Two tapered bearings hold each crank of a reducer, and their preload is set from one end, after a gauge reading. I need the piece that sets it, 15,000 a year.

Take the back of the outer bearing cup as zero. The cup is 58 mm outside and 47.6 mm inside at its back. A bore circlip stands about 1 mm behind it; the circlip's plain ring reaches in to 54.6 mm. Both sit in a 58 mm bore. A 38 mm gear hub turns through the middle. The right preload comes when the gap is overfilled by 0.02 mm, and the gap differs from crank to crank. Thrust through the stack reaches 19 kN at worst.

Because every gap is different, the part should be cheap to blank and quick to grind: a flat C45 ring, nominally 1 mm thick, ground to the gauged gap plus 0.02 mm. The faces are held parallel within 0.005 mm, or the grinding would not mean much against a 0.02 mm target.

The outside is 57.6 mm, so it drops into the bore with 0.2 mm a side. The hole is 50 mm, which covers most of the cup's back face and leaves 6 mm a side round the turning hub.

Between its lugs, the circlip bears only on the shim's outer edge. At 19 kN that strip sees less than 80 MPa, so the steel stays unhardened.

CAD program (build123d, mm):

```python
"""Crank shim."""

from build123d import *

SHIM_ID, SHIM_OD, SHIM_T = 50, 57.6, 1                  # each is ground to the gauged gap of its crank plus 0.02


def ring_section(bore, outside, width, edge=0.0):
    """The half section of a plain ring, its four edges chamfered if edge is given."""
    with BuildSketch(Plane.XZ) as sketch:
        with Locations(((outside + bore) / 4, width / 2)):
            Rectangle((outside - bore) / 2, width)
        if edge:
            chamfer(sketch.vertices(), edge)
    return sketch.sketch


with BuildPart() as shim:
    revolve(ring_section(SHIM_ID, SHIM_OD, SHIM_T), Axis.Z)

result = shim.part
```
